A drone's 13.5 kg battery drops in from above, often carelessly. One guide on each side must centre it, carry it and hold it down.

Datum: battery centre in plan, top of the frame beams; x toward the beam, y along it, z up, mm.
- Beam: x = 167.5 to 192.5, top at z = 0, with M6 bolts at x = 180, y = ±19.
- Battery side: x = 122.5, with a vertical groove 36 wide and 7 deep at y = 0, which widens to 46 over the lowest 15 mm of the battery.
- Battery head: underside at z = 4 when plugged in, reaching x = 140.
- Two sprung catches, 14 wide, at y = ±35, reach x = 125.8; their tops are at z = −56.2 and must hook under an edge.
- At full throttle with the tank empty, each guide carries 217 N downward.
- Wet, gritty. Needed: 2,000 a year.

The battery's side is 45 mm from the beam, so the guide is a bracket: a 4 mm flange bolted on top of the beam, and a skirt hanging down beside the battery. The head rests on the flange's inner end. Three 3 mm gussets brace the skirt against the beam's inner face, so the 217 N does not bend the flange alone.

The skirt ends at z = −56, where the catches snap under it with 0.2 mm to spare. It stands 0.3 mm off the battery there and flares at the top, so a battery 5 mm off centre still finds its way. Two ribs run in the groove, 0.3 mm clear each side, and are cut back at the top for the same reason.

PA6-GF30 wears well against a sliding case. Moulding gives the flare, ribs and gussets without further work.

CAD program (CadQuery, mm):

```python
"""Battery guide. Hangs on the beam, and its gussets bear on it. The flared mouth and the two ribs, cut back at the top, centre the pack from 5 mm off;
the fit is closest at the lower edge, which takes the pack's catches. The beam's top, z = 0 in the brief, is at z = 646 here."""

from math import radians, tan
import cadquery as cq

TRAY_TOP = 650
TRAY_WALL = 4
BEAM_X = 180
BEAM_W = 25
BEAM_TOP = TRAY_TOP - TRAY_WALL
BEAM_IN = BEAM_X - BEAM_W / 2
BEAM_OUT = BEAM_X + BEAM_W / 2
LEG_BOLTS = (190, 262)
GUIDE_BOLT = 152
BATTERY_Y = 171
BATTERY_X = 122.5
GUIDE_LOW = 590
GUIDE_HALF = 50
GUIDE_PLAY = 0.3
GROOVE_HALF = 18


def slope(angle):
    return tan(radians(angle))


def corners(x0, x1, y0, y1):
    return [(x0, y0), (x1, y0), (x1, y1), (x0, y1)]


def post(x, y, diameter, z0, z1, draft=1.0):
    """A boss or cored hole: that diameter at z0, drafted toward z1."""
    high = abs(z1 - z0)
    return cq.Solid.makeCone(diameter / 2, diameter / 2 - high * slope(draft), high, cq.Vector(x, y, z0), cq.Vector(0, 0, z1 - z0))


def outline(points, z=0):
    return cq.Wire.makePolygon([cq.Vector(x, y, z) for x, y in points], close=True)


def guide_section():
    """Its underside from the catch edge outward, then its upper side back."""
    face = BATTERY_X + GUIDE_PLAY
    return [(face + 3, GUIDE_LOW), (face + 5, BEAM_TOP - 9), (face + 9, BEAM_TOP), (BEAM_OUT + 1, BEAM_TOP),
            (BEAM_OUT + 1, TRAY_TOP), (face + 6, TRAY_TOP), (face + 0.5, TRAY_TOP - 13), (face, GUIDE_LOW)]


face, half = BATTERY_X + GUIDE_PLAY, GROOVE_HALF - GUIDE_PLAY

envelope = (
    cq.Workplane("XY", origin=((face - 1 + BEAM_OUT) / 2, 0, GUIDE_LOW))
    .rect(BEAM_OUT - face + 1, 2 * GUIDE_HALF)
    .extrude(TRAY_TOP - GUIDE_LOW, taper=0.6)
)
guide = cq.Workplane("XZ").polyline(guide_section()).close().extrude(GUIDE_HALF + 1, both=True).intersect(envelope)

for side in (1, -1):
    sections = [(GUIDE_LOW, 0, 0, 1), (TRAY_TOP - 12, 0.5, 0.5, 3), (TRAY_TOP - 1, 4, 2.2, 8)]
    wires = [
        outline(corners(face - 6 + dx, face + back, side * (half - 4.2 + (z - GUIDE_LOW) / 90), side * (half - dy)), z)
        for z, dx, dy, back in sections
    ]
    guide = guide.union(cq.Workplane(obj=cq.Solid.makeLoft(wires, True)))

gusset = (
    cq.Workplane("XZ")
    .polyline([(face + 2, GUIDE_LOW + 6), (BEAM_IN - 0.2, BEAM_TOP - 14), (BEAM_IN, BEAM_TOP + 1), (face + 8, BEAM_TOP + 1), (face + 3, BEAM_TOP - 9)])
    .close()
    .extrude(60, both=True)
)
for y in (-44, 0, 44):
    rib = (
        cq.Workplane("XY", origin=((face + BEAM_X) / 2, y, BEAM_TOP + 1))
        .rect(BEAM_X - face, 3)
        .extrude(GUIDE_LOW - BEAM_TOP - 1, taper=0.6)
    )
    guide = guide.union(gusset.intersect(rib))

for y in (GUIDE_BOLT, LEG_BOLTS[0]):
    guide = guide.cut(cq.Workplane(obj=post(BEAM_X, y - BATTERY_Y, 6.8, TRAY_TOP, BEAM_TOP)))

result = guide
```
